The spring balancer of a robot rocks by 13° to either side on two of these pins, one on each flank, which the frame holds. Distances run outward from the balancer's middle. In the balancer sits a needle bearing without an inner ring, 50 mm inside, from 157 to 182 mm, followed by a lip seal for 50 mm up to 188. The frame has a 60 mm bore from 192 to 240; there a recess 124 mm across and 12 mm deep offers four M8 threads on a 92 mm circle. Each pin carries 22 kN from the springs. The bearing must be greased from outside, and the pin goes in from outside. That makes 1,200 pins a year.

The needles run straight on the pin, so its surface is their inner race and has to be hard. The pin is turned from 16MnCr5, case-hardened and ground.

It steps outward, so it slides in from outside: 49.96 mm for needles and seal, then 59.96 mm for the frame's bore, then a flange of 120 × 10 mm that four screws hold down inside the recess.

The load acts at the middle of the needles, 20.5 mm from the step. There the pin bends by 22,000 × 20.5 / (π × 50³ / 32) = 37 MPa, so the bearing sets the diameter and not strength.

A 6.8 mm hole runs along the axis from the inner end and meets an M8 thread for a grease nipple in the flange. The pin ends 0.5 mm short of the bearing's floor, and grease enters the needles through that gap.

CAD program (build123d, mm):

```python
"""Trunnion pin."""

import math
from typing import NamedTuple
from build123d import *

WAYS = {"+x": (1, 0, 0), "-x": (-1, 0, 0), "+y": (0, 1, 0), "-y": (0, -1, 0), "+z": (0, 0, 1), "-z": (0, 0, -1)}
PITCH = {3: 0.5, 4: 0.7, 5: 0.8, 6: 1, 8: 1.25, 10: 1.5, 12: 1.75, 16: 2, 20: 2.5, 24: 3}
CLEAR = {3: 3.4, 4: 4.5, 5: 5.5, 6: 6.6, 8: 9, 10: 11, 12: 13.5, 16: 17.5, 20: 22, 24: 26}
PLAY = 0.04  # off the diameter of a spigot that slips into an H7 bore
CENTRE = [(0, 0)]


def polar(r, angle, about=(0, 0)):
    return about[0] + r * math.cos(math.radians(angle)), about[1] + r * math.sin(math.radians(angle))


def ring(count, d, about=(0, 0), start=0.5):
    """Evenly spaced spots on a circle; start is the first one's place, in pitches."""
    return [polar(d / 2, 360 * (k + start) / count, about) for k in range(count)]


def across(axis, level=0):
    """The sketch plane square to an axis. Its (u, v) are (y, z) across x, (x, z) across y, and (x, y) across z."""
    return {"x": Plane.YZ, "y": Plane.XZ, "z": Plane.XY}[axis].offset(-level if axis == "y" else level)


def facing(way, level=0, spot=(0, 0)):
    """The plane through a spot of a sketch plane, with its normal along a way."""
    return Plane(across(way[1], level).from_local_coords(spot), WAYS["+y" if "x" in way else "+x"], WAYS[way])


TRUNNION_HALF = 240
CAN_HALF = 188
NEEDLES_Y = 157


def outline(corners):
    """A face bounded by straight lines through (u, v) corners; (u, v, r) rounds a corner."""
    spots, runs = [Vector(c[0], c[1]) for c in corners], []
    for k, corner in enumerate(corners):
        here, r = spots[k], corner[2] if len(corner) > 2 else 0
        back, on = (spots[k - 1] - here).normalized(), (spots[(k + 1) % len(spots)] - here).normalized()
        half = math.radians(back.get_angle(on)) / 2
        runs.append([here + back * r / math.tan(half), here + (back + on).normalized() * (r / math.sin(half) - r), here + on * r / math.tan(half)] if r else [here])
    edges = []
    for run, following in zip(runs, runs[1:] + runs[:1]):
        if len(run) == 3:
            edges.append(Edge.make_three_point_arc(*run))
        if (following[0] - run[-1]).length > 1e-6:
            edges.append(Edge.make_line(run[-1], following[0]))
    return Face(Wire(edges))


def belt(circles, grow=0):
    """The face inside a belt laid anticlockwise round (u, v, radius) circles; a negative radius is a hollow."""
    wheels = [(Vector(u, v), r + grow) for u, v, r in circles]
    leaves = [math.degrees(math.atan2((b - a).Y, (b - a).X) - math.acos((ra - rb) / (b - a).length)) for (a, ra), (b, rb) in zip(wheels, wheels[1:] + wheels[:1])]
    arcs = []
    for k, (centre, r) in enumerate(wheels):
        wrap = (leaves[k] - leaves[k - 1]) % 360 - 360 * (r < 0)
        arcs.append(Edge.make_three_point_arc(*(centre + polar(r, leaves[k - 1] + wrap * f) for f in (0, 0.5, 1))))
    return Face(Wire([e for a, b in zip(arcs, arcs[1:] + arcs[:1]) for e in (a, Edge.make_line(a @ 1, b @ 0))]))


def faces_of(sketch):
    return [sketch] if isinstance(sketch, Face) else list(sketch) if isinstance(sketch[0], Face) else [outline(sketch)]


def spun(profile, at=Plane.XY, mode=Mode.ADD):
    """Revolves (radius, height) corners about the normal of a plane."""
    revolve(at * (Plane.XZ * outline(profile)), Axis(at.origin, at.z_dir), clean=False, mode=mode)


def revolved(profile):
    with BuildPart() as round_body:
        spun(profile)
    return round_body.part


class Cut(NamedTuple):
    """A machined feature. It is cut from the side that way names, from a level down to a depth, at each of its spots.
    face: an open flat at the level, size its outline, depth the stock on it. pocket, skim (an open side wall): size is its outline.
    bore, sink, drill, ream, tap: size is the diameter. spigot: what stands inside a ring cut out to the diameter rough.
    rough: a bore's diameter before the cut. lead: the lead-in chamfer of a fit."""
    kind: str
    name: str
    way: str
    level: float
    depth: float
    size: object
    spots: list = CENTRE
    rough: float = 0
    lead: float = 0


def drilled(cut):
    """Diameter and full depth of the drilled hole that a feature starts from."""
    if cut.kind == "tap":
        return round(cut.size - PITCH[cut.size], 2), cut.depth + 2 * PITCH[cut.size]
    return (round(cut.size - 0.15, 2), cut.depth + 1) if cut.kind == "ream" else (cut.size, cut.depth)


def hole_profile(cut):
    r, lead = cut.size / 2, cut.lead
    if cut.kind == "spigot":
        return [(r - lead, 0), (r, -lead), (r, -cut.depth), (cut.rough / 2, -cut.depth), (cut.rough / 2, 0)]
    mouth = [(0, 0), (r + lead, 0), (r, -lead)] if lead else [(0, 0), (r, 0)]
    if cut.kind in ("bore", "sink"):
        return [*mouth, (r, -cut.depth), (0, -cut.depth)]
    d, deep = drilled(cut)
    wall = [(r, -cut.depth), (d / 2, -cut.depth), (d / 2, -deep)] if cut.kind == "tap" else [(r, -deep)]
    return [*mouth, *wall, (0, -deep - d / 2 / math.tan(math.radians(70)))]


def cutters(cut):
    """What a feature takes away, spot by spot."""
    if cut.kind not in ("face", "pocket", "skim"):
        hole = revolved(hole_profile(cut))
        return [facing(cut.way, cut.level, spot) * hole for spot in cut.spots]
    reach = Vector(WAYS[cut.way]) * (cut.depth if cut.kind == "face" else -cut.depth)
    sketch = belt([((a[0] + b[0]) / 2, (a[1] + b[1]) / 2, math.dist(a, b) / 2) for a, b in (cut.size[:2], cut.size[2:])]) if cut.kind == "skim" else cut.size
    return [Solid.extrude(across(cut.way[1], cut.level) * (Pos(*spot) * f), reach) for spot in cut.spots for f in faces_of(sketch)]


def machine(cuts):
    """Takes machined features out of the part that is being built: faces and bores first, then the holes."""
    for kinds in (("face", "pocket", "skim", "bore", "spigot"), ("sink", "drill", "ream", "tap")):
        if tools := [tool for cut in cuts if cut.kind in kinds for tool in cutters(cut)]:
            add(tools, mode=Mode.SUBTRACT, clean=False)


def shaft(steps, bore=0):
    """The profile of a stepped shaft from (diameter, from, to) lengths, with a lead-in at each end."""
    side = [(d / 2, z) for d, start, end in steps for z in (start, end)]
    (r0, z0), (r1, z1) = side[0], side[-1]
    return [(bore / 2, z0), (r0 - 1, z0), (r0, z0 + 1), *side[1:-1], (r1, z1 - 1), (r1 - 1, z1), (bore / 2, z1)]


TRUNNION_PIN = shaft([(50 - PLAY, NEEDLES_Y + 0.5, CAN_HALF + 2), (60 - PLAY, CAN_HALF + 2, TRUNNION_HALF), (120, TRUNNION_HALF, TRUNNION_HALF + 10)])
TRUNNION_PIN_CUTS = [Cut("drill", "screws", "+z", TRUNNION_HALF + 10, 12, CLEAR[8], ring(4, 92)),
                     Cut("drill", "grease way", "-z", NEEDLES_Y + 0.5, 78, 6.8), Cut("tap", "grease nipple", "+z", TRUNNION_HALF + 10, 14, 8)]
profile = TRUNNION_PIN
cuts = TRUNNION_PIN_CUTS

with BuildPart() as part:
    spun(profile)
    machine(cuts)

result = part.part
```
